This is the body of a two-handed console for a camera slider. Origin: middle of the face's top surface; x along, y away from the operator, z up.

- Face plate: 318.5 × 160 × 2.5 mm, carrying all controls. They hang down to z = -34. It goes in already fitted; at least 152 mm of its width must stay free.
- Circuit board: 90 × 70 mm, centred at x = 100, on spacers with 4.2 mm shanks at ±40, ±30 mm from its middle. Its top lies at z = -48.4.
- End caps: M4 screws at y = ±86, z = -5 and y = ±76, z = -52.5.
- Far side, z = -17.5: network socket at x = -109.5, 36 mm wide, 14 high and 22 deep behind the wall, opening 16 × 13 mm, M3 screws at ±13.5 mm; jack with M6 × 0.5 thread at x = 125.
- At most 220 mm deep front to back; light, and able to survive a knock.
- 40 a year.

The console is the same from end to end apart from a few holes, so I use an extruded 6063 trough with 2.5 mm walls, cut to 319 mm.

The face slides in from one end. Grooves 2.8 mm high hold its long edges under lips that cover 3 mm a side, so 154 mm stays free and the plate needs no screws. The floor's underside lies 58 mm below the face, which leaves 14 mm between the lowest control and the board.

It is 200 mm wide at the flanks and narrows to a 160 mm floor, which gives the fingers a slope to hold. The flanks stand upright between z = -4 and -28, so the socket has a flat wall.

Four screw ports run along inside for the caps. Their sides are open, so the die needs no separate cores for them. They are tapped M4, 14 mm deep. Socket and jack openings are milled, and four 4.2 mm holes in the floor take the board's spacers.

CAD program (build123d, mm):

```python
"""Console body."""

import math
from build123d import *

STUD_D, STUD_PITCH = 9.525, 1.5875  # tripod thread 3/8-16 UNC
PITCH = {3: 0.5, 4: 0.7, 5: 0.8, 6: 1.0, STUD_D: STUD_PITCH}
CLEAR = {3: 3.4, 4: 4.5, 5: 5.5, 6: 6.6}
STANDOFF_D = 4.2
SOCKET_HOLE = (16, 13)
SOCKET_SCREWS_AT = 13.5
CONSOLE_L, CONSOLE_W = 319, 200
CONSOLE_H, CONSOLE_WALL, CONSOLE_FLOOR = 58, 2.5, 160
FACE_W, FACE_T, FACE_SHOWN, FACE_PLAY, LIP_TOP, BEVEL_LOW, FLANK_LOW = 160, 2.5, 154, 0.5, 2.2, -4, -28
SCREW_PORTS, PORT_MOUTH = ((86, -5, -90), (76, -52.5, 120)), 70  # y, z and the way in which each is open
CAP_PORTS = [(sy * y, z) for sy in (-1, 1) for y, z, _ in SCREW_PORTS]
PORT_X, PORT_Z = -109.5, -17.5
JACK_X = 125
JACK_HOLE = 6.2
BOARD_X = 100
BOARD_HOLES = [(sx * 40, sy * 30) for sx in (-1, 1) for sy in (-1, 1)]
X = Vector(1, 0, 0)
Z = Vector(0, 0, 1)
DOWN_FROM = (Align.CENTER, Align.CENTER, Align.MAX)


def fillet_points(before, corner, after, radius):
    """Start, middle and end of the arc that rounds a corner."""
    u, v = (before - corner).normalized(), (after - corner).normalized()
    half = math.acos(max(-1, min(1, u.dot(v)))) / 2
    run = radius / math.tan(half)
    return corner + u * run, corner + (u + v).normalized() * (radius / math.sin(half) - radius), corner + v * run


def outline(corners):
    """A face from corners (u, v) or (u, v, radius)."""
    spots = [Vector(c[0], c[1]) for c in corners]
    arcs = [fillet_points(spots[k - 1], p, spots[(k + 1) % len(spots)], c[2]) if len(c) > 2 and c[2] else (p,) for k, (p, c) in enumerate(zip(spots, corners))]
    edges = []
    for arc, following in zip(arcs, arcs[1:] + arcs[:1]):
        if len(arc) > 1:
            edges.append(Edge.make_three_point_arc(*arc))
        if (following[0] - arc[-1]).length > 1e-5:
            edges.append(Edge.make_line(arc[-1], following[0]))
    face = Face(Wire(edges))
    return face if face.normal_at().Z > 0 else -face


def both_sides(half):
    return [*half, *[(-c[0], *c[1:]) for c in reversed(half)]]


def across(y):
    """The sketch plane square to y at the given place: u is x, v is z, and it faces -y, toward the operator."""
    return Plane.XZ.offset(-y)


def mouths(points, out):
    """Places for holes or bosses that open toward out."""
    return Locations(*[Plane(origin=p, z_dir=out).location for p in points])


def on_top(spots, z):
    return [(x, y, z) for x, y in spots]


def bore(d, depth, lead_in=0.0):
    Cylinder(d / 2, depth, align=DOWN_FROM, mode=Mode.SUBTRACT)
    if lead_in:
        Cone(d / 2, d / 2 + lead_in, lead_in, align=DOWN_FROM, mode=Mode.SUBTRACT)


def console_outline(grow=0.0):
    corners = both_sides([(CONSOLE_FLOOR / 2, -CONSOLE_H, 6), (CONSOLE_W / 2, FLANK_LOW, 5), (CONSOLE_W / 2, BEVEL_LOW, 4), (FACE_W / 2 + 1, LIP_TOP, 4)])
    with BuildSketch() as section:
        add(outline(corners))
        if grow:
            offset(amount=grow)
    return section.sketch


def console_section():
    groove, low, high = FACE_W / 2 + FACE_PLAY, -FACE_T, 0.3
    with BuildSketch() as section:
        add(console_outline())
        add(console_outline(-CONSOLE_WALL), mode=Mode.SUBTRACT)
        with Locations(*CAP_PORTS):
            Circle(4.2)
        for side in (-1, 1):
            add(outline([(side * u, v, 0.5) for u, v in ((FACE_SHOWN / 2, 1), (FACE_SHOWN / 2, low - CONSOLE_WALL), (85, low - CONSOLE_WALL), (85, 0))]))
        add(console_outline(), mode=Mode.INTERSECT)
        add(outline(both_sides([(FACE_SHOWN / 2, LIP_TOP + 1), (FACE_SHOWN / 2, high), (groove, high), (groove, low), (FACE_SHOWN / 2, low)])), mode=Mode.SUBTRACT)
        with Locations(*CAP_PORTS):
            Circle((4 - PITCH[4]) / 2, mode=Mode.SUBTRACT)
        for side in (-1, 1):
            for y, z, way in SCREW_PORTS:
                edges = [math.radians(way + k * PORT_MOUTH / 2) for k in (-1, 1)]
                add(outline([(side * y, z), *[(side * (y + 5.5 * math.cos(a)), z + 5.5 * math.sin(a)) for a in edges]]), mode=Mode.SUBTRACT)
    return section.sketch


CONSOLE_STANDOFFS = [(BOARD_X + x, y) for x, y in BOARD_HOLES]
CAP_THREAD = 14

with BuildPart() as body:
    with BuildSketch(Plane.YZ):
        add(console_section())
    extrude(amount=CONSOLE_L / 2, both=True)
    for side in (-1, 1):
        with mouths([(side * CONSOLE_L / 2, y, z) for y, z in CAP_PORTS], X * side):
            bore(4, CAP_THREAD)
    with BuildSketch(across(CONSOLE_W / 2)):  # line socket and shutter jack
        with Locations((PORT_X, PORT_Z)):
            RectangleRounded(*SOCKET_HOLE, 3)
            with GridLocations(2 * SOCKET_SCREWS_AT, 0, 2, 1):
                Circle(CLEAR[3] / 2)
        with Locations((JACK_X, PORT_Z)):
            Circle(JACK_HOLE / 2)
    extrude(amount=CONSOLE_WALL + 1, mode=Mode.SUBTRACT)
    with mouths(on_top(CONSOLE_STANDOFFS, -CONSOLE_H), -Z):
        bore(STANDOFF_D, CONSOLE_WALL)

result = body.part
```
